- Stiffens the lower side of a clamshell grab's shell, between its torque tube and the corner of its lip.
- Datum: tube axis, shell open; x outward, z up.
- Tube: 194 mm outside, 18 mm wall; its end butts against this part's inner face. A 172 mm disc closes it from outside.
- Lip: 25 mm plate, outer face at x = 710, from z = −308 (edge) to −98.
- The other shell's side meets this one when shut, on a plane from the lip's edge that rises 8° towards the tube. The lips must touch first.
- Side wall: 6 mm plate behind this part, shared by the load.
- A separate bar continues upward from about (−8, 179), at 52°.
- Load: 142 kN at the lip's corner, when a stone there takes the push of both cylinders.
- Abrasive wet sand; 160 a year.

A side cut in one piece with the upper bar would waste the plate inside its bend, so this part ends at a butt seam and the bar is cut separately.

It is 15.9 mm S355, cut flat. The limb to the lip is about 145 mm deep. Alone it would yield: 142 kN at 430 mm over 55,600 mm³ is about 1,100 MPa. The side wall is therefore lapped and welded behind it, and the two work as one deep girder. Large radii on the inner outline, up to 150 mm, lead the force round towards the tube.

The hole at the tube is 172.4 mm, smaller than the tube itself. The tube's end bears on the frame all round, and the closing disc drops in from outside. The meeting edge follows the 8° line but stands 0.5 mm back, so that the lips touch first.

CAD program (CadQuery, mm):

```python
"""Side frame, drawn flat with the shell open: x runs outward from the grab's centre plane, y (the brief's z) up from the lip's edge.
The tube's axis, the brief's datum, lies at (352, 308)."""

from math import atan2, cos, degrees, radians, sin
import cadquery as cq

T6 = 6.35
T16 = 15.88
EDGE_BREAK = 0.3  # cut edges are dressed with a hand grinder or scraper before painting


def polar(radius, angle, about=(0, 0)):
    return about[0] + radius * cos(radians(angle)), about[1] + radius * sin(radians(angle))


def heading(a, b):
    return degrees(atan2(b[1] - a[1], b[0] - a[0]))


SHELL_W, SHELL_SWING = 1580, 82
LIP_X, LIP_H = 1062, 210
EDGE_RISE = 90 - SHELL_SWING  # the side edges stand upright when shut
SKIN_R, SKIN_ARC, SKIN_CENTRE = 1050, 41, (0, LIP_H)
RIM_W, RIM_T, FRAME_T = 100, T16, T16
SKIN_T = T6
RIM_ROOT = polar(SKIN_R - SKIN_T, SKIN_ARC, SKIN_CENTRE)
RIM_TIP = polar(RIM_W, SKIN_ARC + 90, RIM_ROOT)
FRAME_NOSE, FRAME_SEAM = (197, 300), 238  # the side bar is butt welded to the frame so far up from the nose
BAR_SLOPE = heading(FRAME_NOSE, RIM_TIP)
FRAME_OUTLINE = [(LIP_X, 0.5), (LIP_X, LIP_H), (1030, LIP_H), (985, 157, 12), (632, 207, 70), (476, 356, 150), (446, 476, 90), (741, 860, 60),
                 polar(RIM_T, SKIN_ARC, RIM_ROOT), polar(RIM_T, SKIN_ARC, RIM_TIP), RIM_TIP, (*FRAME_NOSE, 115), (*polar(663, 180 - EDGE_RISE, (LIP_X, 0.5)), 30)]
TUBE, TUBE_D, TUBE_CAP_D = (352, 308), 194, 172
WELD_GAP = 0.4  # on the diameter, where one welded piece sits in another; the welder dresses a tight one


def rounded(corners):
    """A polygon; a third number on a corner is its radius."""
    points = [corner[:2] for corner in corners]
    sketch = cq.Sketch().polygon([*points, points[0]])
    for x, y, radius in (corner for corner in corners if len(corner) == 3):
        sketch = sketch.reset().vertices(cq.selectors.NearestToPointSelector((x, y, 0))).fillet(radius)
    return sketch.reset()


def break_edges(plate):
    return plate.faces("|Z").edges().chamfer(EDGE_BREAK)


d = TUBE_CAP_D + WELD_GAP

side_bar = (
    cq.Workplane("XY", origin=(*polar(FRAME_SEAM, BAR_SLOPE, FRAME_NOSE), 0))
    .transformed(rotate=(0, 0, BAR_SLOPE))
    .rect(SHELL_W, TUBE_D * 2, centered=(False, True))
    .extrude(FRAME_T, both=True)
)
hole = cq.Workplane("XY").center(*TUBE).circle(d / 2).extrude(FRAME_T, both=True)

part = (
    cq.Workplane("XY")
    .placeSketch(rounded(FRAME_OUTLINE))
    .extrude(FRAME_T / 2, both=True)
    .cut(side_bar)
    .cut(hole)
)

result = break_edges(part)
```
